The right cheek of the robot's shoulder is an open tray full of leads, and needs closing against weld dust. Measure x from the waist axis, z from the table, and height outward from the cheek's flat rim.

Rim outline, as tangent arcs (x, z, radius; minus is hollow): (−48, 159, 9), (51, 159, 9), (48, 303, 12), (92, 350, −50), (−28, 385, 56), (−127, 300, −70). The cheek ends at z = 170, just above the fixed base, and nothing may hang lower. M3 threads: (−28, 438), (−65.5, 347.5), (−50, 300), (−34, 179), (48, 179), (30.5, 368).

Leads and their clip stand up to 20 mm high around z = 290 to 395. Stay within 42 mm of the rim outside. The sponge seal works at 1 mm and presses with 0.13 N/mm. We need 200 a year.

Leads 20 mm high need a deep shell only in the upper part. There the outer face stands 28 mm above the rim and the inner face 25.5 mm. Below z = 284 the face slopes back to 18 mm, and from z = 199 down to about 2 mm at the lower edge. That edge is at z = 171, clear of the fixed base.

The shell is PA12, printed from powder: 200 a year don't pay for a mould of this size. Its wall is 2.5 mm, and the edge of the flat face is rounded with 12 mm.

The edge follows the cheek and stands 1 mm off it. Six 5.5 mm feet under the screws carry the clamping force and fix the seal's squeeze. The heads are sunk: the three lower seats lie 3 mm above the rim, the three upper ones 9 mm. The topmost screw stands only 3 mm inside the edge. Within the outline its 6.2 mm sink would break out through the side, in a slit about 3 mm wide whose edges run out to nothing. So this screw's 9.2 mm boss stands out past the outline, to z = 442.6, which leaves 1.5 mm round the sink.

The part in FreeCAD (millimetres):

```python
"""Right shoulder cover. x and z are the brief's; y is measured from the robot's middle, so the cheek's rim lies at y = 68.
It is built as the left cover, at -y, and mirrored."""

import math
import FreeCAD as App
import Part
from FreeCAD import Vector

J2_AHEAD, J2_HEIGHT = 28, 385
J2 = (-J2_AHEAD, J2_HEIGHT)
COVER_WALL = 2.5
SPONGE = 1
COVER_FOOT = 5.5
YOKE_FOOT = 170
YOKE_SIDE = 68
YOKE_FACE = 96
CHEEK_R = 56
YOKE_FRONT = -57
YOKE_REAR = 60
CHEEK = [(YOKE_FRONT + 9, 159, 9), (YOKE_REAR - 9, 159, 9), (YOKE_REAR - 12, 303, 12), (92, 350, -50), (*J2, CHEEK_R), (YOKE_FRONT - 70, 300, -70)]
SHOULDER_FACE = [(-12, 150, 8), (38, 150, 8), (35, 303, 10), (102, 368, -80), (-25, 382, 40), (-70, 280, -50)]
SHOULDER_BEVEL = 1.4
SHOULDER_STEPS = [(YOKE_FOOT + 1, YOKE_SIDE + 2), (199, 86), (231, 86), (284, YOKE_FACE + 0.5)]  # (z, y) up the cover's face
SHOULDER_SCREWS = [(-J2_AHEAD, 438), (-65.5, 347.5), (-50, 300), (-34, 179), (48, 179), (30.5, 368)]  # (x, z) of the cheek's M3 threads


def bends(corners, y, inset=0):
    """For each corner circle: where the outline meets it, the middle of its arc, and where it leaves."""
    rings = [(u, v, r - inset) for u, v, r in corners]
    normals, found = [], []
    for (ua, va, ra), (ub, vb, rb) in zip(rings, rings[1:] + rings[:1]):
        length = math.hypot(ub - ua, vb - va)
        normals.append(math.atan2(vb - va, ub - ua) - math.acos((ra - rb) / length))
    for (u, v, r), before, after in zip(rings, normals[-1:] + normals, normals):
        turn = after - before
        turn = turn % (2 * math.pi) if r > 0 else -(-turn % (2 * math.pi))
        found.append([Vector(u + r * math.cos(a), y, v + r * math.sin(a)) for a in (before, before + turn / 2, after)])
    return found


def outline(corners, y, inset=0):
    arcs, edges = bends(corners, y, inset), []
    for arc, following in zip(arcs, arcs[1:] + arcs[:1]):
        edges += [Part.Arc(*arc).toShape(), Part.LineSegment(arc[2], following[0]).toShape()]
    return Part.Wire(edges)


def slab(corners, levels):
    """An outline of the XZ plane, lofted across the robot through (y, inset) levels."""
    return Part.makeLoft([outline(corners, y, inset) for y, inset in levels], True, True)


def flat_edges(shape, y):
    return [e for e in shape.Edges if all(abs(v.Y - y) < 0.01 for v in e.Vertexes)]


def pin(at, y, radius, height):
    """A cylinder that starts at y and runs outward, toward -y."""
    return Part.makeCylinder(radius, height, Vector(at[0], y, at[1]), Vector(0, -1, 0))


def shoulder_cover_form(wall=0):
    rim, face = YOKE_SIDE + SPONGE - bool(wall), YOKE_FACE - wall
    form = slab(SHOULDER_FACE, [(-face, wall / 3), (-YOKE_SIDE + 2, wall / 3 - SHOULDER_BEVEL * (face - YOKE_SIDE + 2))])
    form = form.makeFillet(12 - wall, flat_edges(form, -face))
    form = form.common(slab(CHEEK, [(-rim, wall), (-YOKE_FACE - 2, wall + 0.6)]))
    (low, _), *_, (high, out) = SHOULDER_STEPS
    profile = [(0, low + wall), *[(1.1 * wall - y, z + wall * (z == low)) for z, y in SHOULDER_STEPS], (-out - 9, high + 30), (-out - 9, 460), (0, 460)]
    points = [Vector(-120, y, z) for y, z in profile]
    steps = Part.Face(Part.makePolygon(points + points[:1])).extrude(Vector(240, 0, 0))
    return form.common(steps)


def shoulder_seats():
    rim = YOKE_SIDE + SPONGE
    return [(at, rim + (8 if at[1] > 330 else 2)) for at in SHOULDER_SCREWS]


def make_left_shoulder_cover():
    """A shell with a boss and a sunk seat for each screw."""
    rim = YOKE_SIDE + SPONGE
    top = pin(SHOULDER_SCREWS[0], -rim, 4.6, 14)  # the topmost screw's boss stands out past the outline, to wall in its sink
    cover = shoulder_cover_form().fuse(top)

    # the room inside leaves the bosses standing
    room = shoulder_cover_form(COVER_WALL).cut([pin(at, -rim + 9, 4.6, 50) for at in SHOULDER_SCREWS])
    cover = cover.cut(room)

    cover = cover.fuse([pin(at, -YOKE_SIDE, COVER_FOOT / 2, SPONGE + 0.5) for at in SHOULDER_SCREWS])
    cover = cover.cut([pin(at, -seat + 20, 1.7, 30) for at, seat in shoulder_seats()])
    cover = cover.cut([pin(at, -seat, 3.1, 40) for at, seat in shoulder_seats()])
    return cover.removeSplitter()


result = make_left_shoulder_cover().mirror(Vector(0, 0, 0), Vector(0, 1, 0))
Part.show(result)
```
